Each wall switch has five wire clamps, so we need 1,000,000 of these a year: a pusher that lets a 3 mm screwdriver free the wires.

Datum: the clamp's chamber floor, z into the chamber, mm. Wires, up to 2.0 thick, stand against the plane x 0 at y ±2.8. Two leaf springs, each 4 wide at y ±2.7, hold them. The leaf tips rest at x 1.3, z 6.2, and the leaves slope back at 36° from the wire direction towards the floor. A wire comes free when the tips open past x 2.0. The brass roof is at z 10.

The screwdriver comes through a slot in the 4 mm floor, x 3.6 to 6.8 and 1.4 wide. It may push with 60 N. The springs have to return the part, and neither a finger nor a wire packed behind the device may press it. It sits beside mains parts, so V-0 plastic.

PBT-GF30 V0 gives the stiffness and the fire grade, and a moulding this small suits a million a year.

The head is 3 mm wide, so it passes between the two wires yet overlaps each leaf by 0.8 mm. Its shoulder, at z 3.9, just meets the sloping leaves. A finger 1.1 mm thick runs on between the leaves to z 7.7 and meets the roof after 2.3 mm, so an over-eager push ends on brass and not on the springs.

The stem is 3 x 1.2 mm and ends 0.7 mm inside the slot. Pushed home it is still 1 mm inside, so it stays guided.

Stem and finger are 3.3 mm out of line, so a 60 N push also bends the part. Its strength is to be proved on samples.

The part in OpenSCAD (millimetres):

```openscad
// Release button. Its shoulders lift both springs, and its finger stops it on the terminal's roof.

$fn = 96;

PLAY = 0.2;
DRAFT = 0.6;
STRIP_T = 0.8;
CELL_L = 9.2;
CELL_H = 10;
CELL_FLOOR = 4;
LEAF_T = 0.45;
LEAF_R = 1.8;
LEAF_SLANT = 36;
LEAF_GAP = 1.3;
// for a 3 mm screwdriver
RELEASE_T = 1.2;
RELEASE_HEAD = 3;
RELEASE_STEM = [3.7, 6.7];
RELEASE_SUNK = 0.7;
RELEASE_TRAVEL = 2.3;

// A rectangle from x[0] to x[1] and y wide, drawn at z[0] and extended to z[1] with draft.
module pad(x, y, z) {
    h = abs(z[1] - z[0]);
    d = h * tan(DRAFT);
    translate([0, 0, z[0]])
        mirror([0, 0, z[1] < z[0] ? 1 : 0])
            polyhedron(
                points = [
                    [x[0], -y / 2, 0],
                    [x[1], -y / 2, 0],
                    [x[1], y / 2, 0],
                    [x[0], y / 2, 0],
                    [x[0] + d, -y / 2 + d, h],
                    [x[1] - d, -y / 2 + d, h],
                    [x[1] - d, y / 2 - d, h],
                    [x[0] + d, y / 2 - d, h]
                ],
                faces = [
                    [0, 1, 2, 3],
                    [4, 5, 1, 0],
                    [7, 6, 5, 4],
                    [5, 6, 2, 1],
                    [6, 7, 3, 2],
                    [7, 4, 0, 3]
                ]
            );
}

LEAF_BEND = [CELL_L - LEAF_R - LEAF_T, LEAF_R + LEAF_T];
LEAF_TONGUE = (LEAF_BEND[0] - LEAF_BEND[1] * cos(LEAF_SLANT) - LEAF_GAP) / sin(LEAF_SLANT);

tip = LEAF_BEND[1] * (1 - sin(LEAF_SLANT)) + LEAF_TONGUE * cos(LEAF_SLANT);
shoulder = tip - (RELEASE_HEAD - LEAF_GAP) / tan(LEAF_SLANT);

module button() {
    union() {
        pad([PLAY / 2, RELEASE_HEAD], RELEASE_HEAD, [0, shoulder]);
        pad([STRIP_T, RELEASE_STEM[1]], RELEASE_T, [0, shoulder]);
        pad([STRIP_T, RELEASE_HEAD], RELEASE_T - 0.1, [shoulder, CELL_H - RELEASE_TRAVEL]);
        pad(RELEASE_STEM, RELEASE_T, [0, RELEASE_SUNK - CELL_FLOOR]);
    }
}

button();
```
